Last wheel of a small spur gearbox that drives a robot vacuum's wheels and side brush. Heights are from the case's outer face, where the motor seats.

- Meshes with a 12-tooth pinion: module 0.8, 20° pressure angle, profile shift +0.3, face from 9.5 to 14.6, axis 21.6 away. Reduction 3.5:1. The pinion's own wheel, 29.6 across, turns from 6 to 9.5 and comes within 6.8 of this gear's axis.
- Sits on a steel shaft with a knurled step of 3.6 diameter. In the wheel drives the step runs from 4.2 to 14.4; in the side brush drive the shaft enters from the other end and it runs from 13.8 down to 3.6.
- In the wheel drives a 4 × 9 × 4 ball bearing fills 0 to 4; only its inner ring, 5.6 across, may be touched. In the side brush drive a 3 × 7 × 3 ball bearing fills 0.6 to 3.6 instead, with an inner ring 4.3 across. In all drives a second bearing, 7 across, starts at 14.4.
- The case wall is at radius 18.6, the cover at 14.8.
- Peak torque 0.5 N m, in both directions, greased once for life.
- 180,000 a year.

With a 12-tooth pinion, 3.5:1 means 42 teeth. A profile shift of −0.3 matches the pinion's +0.3 and keeps the 21.6 centre distance. At 0.5 N m the teeth carry 0.5/0.0168 = 30 N, about 28 MPa over the 4.5 face, so moulded acetal is enough and runs quietly on little grease. The tooth roots have a radius of 0.2, since in sharp corners the stress would climb well above that and the reversing torque could start cracks. The radius fits in the 0.2 that the pinion's tips leave free.

The teeth alone would give a short grip on the shaft, so a hub runs down toward the first bearing. The bore is then 9.6 long, and the torque shears it at under 3 MPa. It is 3.52 across for the 3.6 knurl. The hub's nose narrows to 5.5, so in the wheel drives it can touch only the bearing's inner ring. In the side brush drive it is wider than that ring, but the shaft's step ends on the ring and keeps the nose 0.6 away.

A ring-shaped recess 2.2 deep leaves a 2.3 web and a rim of about 2.2, walls alike enough to keep the teeth round as they cool. A shallow dish in the top, 9 across, clears the second bearing.

CAD program (build123d, mm):

```python
"""Output gear."""

import math
from build123d import *

DRAFT = 0.6
STAGES = [(0.5, 14, 56), (0.6, 12, 48), (0.8, 12, 42)]  # module, pinion, wheel: 56 to 1
SHIFT = 0.3
BACKLASH = 0.14  # in modules
PRESSURE = math.radians(20)
TOOTH_FILLET = 0.2  # at the teeth's roots, below the reach of the pinion's tips
LEVELS = [(2.6, 5.6), (6, 9.5), (9.9, 14.4)]  # the wheels' faces above the motor's seat
CASE_H = 14.8
END_PLAY = 0.2
KNURL_D = 3.6
SMALL_BEARING = (4, 9, 4)  # 684
TAIL_BEARING = (3, 7, 3)  # 683
TAIL_Z = CASE_H - 0.4
GEAR_HUB_Z = (SMALL_BEARING[2] + END_PLAY, TAIL_Z - 0.6)


def polar(radius, degrees, about=(0, 0)):
    return about[0] + radius * math.cos(math.radians(degrees)), about[1] + radius * math.sin(math.radians(degrees))


def outline(corners, inset=0.0, z=0.0):
    """A closed sketch through corners (x, y) or (x, y, radius), anticlockwise, offset inward by inset."""
    spots, runs = [Vector(c[0], c[1], z) for c in corners], []
    for k, corner in enumerate(corners):
        a, b = (spots[k] - spots[k - 1]).normalized(), (spots[(k + 1) % len(spots)] - spots[k]).normalized()
        inward = Vector(-a.Y - b.Y, a.X + b.X) / (1 + a.dot(b))
        tip, hand = spots[k] + inward * inset, math.copysign(1, a.cross(b).Z)
        if len(corner) > 2 and corner[2]:
            r = max(corner[2] - hand * inset, 0.2)
            reach = r * abs(a.cross(b).Z) / (1 + a.dot(b))
            runs.append((tip - a * reach, tip + (inward - inward.normalized()) * (hand * r), tip + b * reach))
        else:
            runs.append((tip,))
    edges = []
    for run, following in zip(runs, runs[1:] + runs[:1]):
        edges += [Edge.make_three_point_arc(*run)] if len(run) > 1 else []
        edges += [Edge.make_line(run[-1], following[0])] if (run[-1] - following[0]).length > 1e-6 else []
    return Wire(edges)


def lean(height, draft=DRAFT):
    return abs(height) * math.tan(math.radians(draft))


def peg(at, d, z0, z1, draft=DRAFT, on=Plane.XY):
    """A round post or hole, d across at z0, that narrows toward z1 by the draft."""
    base = Plane((*at, z0), x_dir=(0.6, 0.8, 0), z_dir=(0, 0, z1 - z0))
    return on * (Solid.make_cone(d / 2, d / 2 - lean(z1 - z0, draft), abs(z1 - z0), base) if draft else Solid.make_cylinder(d / 2, abs(z1 - z0),
        base))


def section_rz(profile):
    """A sketch in the plane through the z axis, from corners (r, z) or (r, z, radius)."""
    return Plane.XZ * Face(outline(profile))


def turned(profile, at=(0, 0), start=0, sweep=360):
    """Corners (r, z) revolved about an upright axis."""
    return Pos(*at) * Rot(0, 0, start) * Solid.revolve(section_rz(profile), sweep, Axis.Z)


def join(*solids):
    add(list(solids))


def cut(*solids):
    add(list(solids), mode=Mode.SUBTRACT)


def teeth(module, count, shift, z0, z1, gap_first=False):
    """Involute spur teeth; a tooth, or a gap, is centred on +x."""
    pitch = module * count / 2
    base, tip, root = pitch * math.cos(PRESSURE), pitch + module * (1 + shift), pitch - module * (1.25 - shift)
    involute = lambda a: math.tan(a) - a
    half = lambda r: math.degrees((math.pi / 2 + 2 * shift * math.tan(PRESSURE) - BACKLASH / 2) / count + involute(PRESSURE) - involute(math.acos(min(base / r, 1))))
    low = max(base, root)
    flank, edges = (low, (low + tip) / 2 - 0.1 * module, tip), []
    for k in range(count):
        at = lambda r, way, step=0: Vector(*polar(r, 360 / count * (k + step + gap_first / 2) + way * half(r)), z0)
        edges += [Edge.make_three_point_arc(*[at(r, way) for r in flank]) for way in (-1, 1)] + [Edge.make_line(at(tip, -1), at(tip, 1)),
            Edge.make_line(at(root, 1), at(root, -1, 1))]
        edges += [Edge.make_line(at(root, way), at(low, way)) for way in (-1, 1) if low > root]
    blank = Solid.extrude(Face(Wire(edges)), (0, 0, z1 - z0))
    roots = [edge for edge in blank.edges().filter_by(Axis.Z) if math.hypot(edge.center().X, edge.center().Y) < root + 0.01]
    return blank.fillet(TOOTH_FILLET, roots)


(z0, z1), (nose, top) = LEVELS[2], GEAR_HUB_Z
with BuildPart() as gear:
    join(teeth(STAGES[2][0], STAGES[2][2], -SHIFT, z0, z1, True), turned([(0, nose), (2.75, nose), (4, nose + 1), (4.1, z0), (0, z0)]))
    cut(turned([(4.4, z0), (13.4, z0), (13.2, z0 + 2.2), (4.6, z0 + 2.2)]), peg((0, 0), TAIL_BEARING[1] + 2, z1, top, 10))
    Hole(KNURL_D / 2 - 0.04)

result = gear.part
```
